Two uprights, one at each end, hold the M3 bolt on which a drone's camera yoke rolls 30° each way; one shape is to serve for both. The bolt's axis is 24.85 mm from the face of the plate on which the bracket stands, and that plate has an 8 by 1.7 mm slot under the axis and a 3.2 mm screw hole 10.5 mm to one side. The front bracket also takes the M2 ball of the roll pushrod, 21 mm from the axis toward the plate, with up to 41 N if the servo stalls. Bolt heads and nuts on the yoke, up to 3.2 mm in radius, circle the axis at 13.5 mm, on the side away from the plate, in the bracket's own plane. That makes 2,000 a year.

Three holes and a foot make this part, routed from 1.5 mm phenolic laminate. The 3.2 mm hole for the roll bolt is 24.85 mm up.

The circling heads and nuts leave 13.5 − 3.2 = 10.3 mm round the axis, so the top is a half circle of 6.5 mm radius. It still covers a 9 mm washer. Below, the flanks curve out to a 32 mm wide foot that stands firm against the pushrod's sideways pull.

The pushrod's 2.2 mm hole lies only 3.85 mm above the foot. A screw slot on the centreline, 7.2 mm deep, would cut through it. So the centre has just a 6.6 mm tab, and the screw with its nut pocket stands 10.5 mm to the side.

A second 2.2 mm hole, 13 mm from the axis, is a spare anchor.

CAD program (build123d, mm):

```python
"""Roll bracket."""

from build123d import *

T = 1.5  # every plate; the laminate comes within 0.15, the glass-epoxy within 0.075
RELIEF_R = 0.8  # least inside radius
TAB_SHORT = 1.4  # a tab is this much shorter than its round-ended slot, so that the thickest sheet clears at its corners
TAB_LEAD = 0.4
M3_HOLE = 3.2
M2_HOLE = 2.2
BRIDGE = 2  # from a plate's edge to the nut in its T-slot
POCKET_W, POCKET_L, T_SLOT_L = 5.6, 3.3, 7.2
STANDOFF_L = 6
RIB_Z = STANDOFF_L + T
DECK_H = 25.5
DECK_Z = RIB_Z + DECK_H - T / 2  # underside of the deck and the shelves
CRADLE_GAP = 7
CRADLE_Z = DECK_Z - CRADLE_GAP - T
ROLL_Z = RIB_Z + 42.6
BRACKET_H = ROLL_Z - CRADLE_Z - T
BRACKET_W, BRACKET_SIDE_H, BRACKET_TOP_R, BRACKET_FLANK_R = 32, 13, 6.5, 16
BRACKET_SCREW_X, BRACKET_SLOT = 10.5, 8  # the screw stands on the side away from the pushrod
SPARE_ANCHOR = 13
ROLL_ANCHOR = 21
SIDES = (-1, 1)


def on_edge(x, y, inward):
    """A place on a plate's edge; inward is the bearing, in degrees, of the way into the plate."""
    return Location((x, y), inward - 90)


def holes(diameter, points):
    with Locations(*points):
        Circle(diameter / 2, mode=Mode.SUBTRACT)


def tabs(slot_length, places, depth=T):
    """Tabs with a lead-in, relieved at the root so that the shoulder seats."""
    half = (slot_length - TAB_SHORT) / 2
    with Locations(*places):
        Polygon((half, 0), (-half, 0), (-half, TAB_LEAD - depth), (TAB_LEAD - half, -depth), (half - TAB_LEAD, -depth), (half, TAB_LEAD - depth), align=None)
        with Locations((-half - RELIEF_R, 0), (half + RELIEF_R, 0)):
            Circle(RELIEF_R, mode=Mode.SUBTRACT)


def t_slots(places):
    """Ways for an M3 screw, each with a pocket that keeps its nut from turning."""
    with Locations(*places):
        SlotOverall(2 * T_SLOT_L, M3_HOLE, rotation=90, mode=Mode.SUBTRACT)
        with Locations((0, BRIDGE + POCKET_L / 2)):
            RectangleRounded(POCKET_W, POCKET_L, RELIEF_R, mode=Mode.SUBTRACT)
        with Locations((0, BRIDGE + RELIEF_R)):
            SlotCenterToCenter(POCKET_W, 2 * RELIEF_R, mode=Mode.SUBTRACT)


x = BRACKET_W / 2
with BuildPart() as bracket:
    with BuildSketch():
        with BuildLine():
            Polyline((-x, BRACKET_SIDE_H), (-x, 0), (x, 0), (x, BRACKET_SIDE_H))
            for side in SIDES:
                RadiusArc((side * x, BRACKET_SIDE_H), (side * BRACKET_TOP_R, BRACKET_H), side * BRACKET_FLANK_R)
            ThreePointArc((BRACKET_TOP_R, BRACKET_H), (0, BRACKET_H + BRACKET_TOP_R), (-BRACKET_TOP_R, BRACKET_H))
        make_face()
        tabs(BRACKET_SLOT, [on_edge(0, 0, 90)])
        t_slots([on_edge(BRACKET_SCREW_X, 0, 90)])
        holes(M3_HOLE, [(0, BRACKET_H)])
        holes(M2_HOLE, [(0, BRACKET_H - ROLL_ANCHOR), (0, BRACKET_H - SPARE_ANCHOR)])  # for the roll pushrod's ball
    extrude(amount=T)

result = bracket.part
```
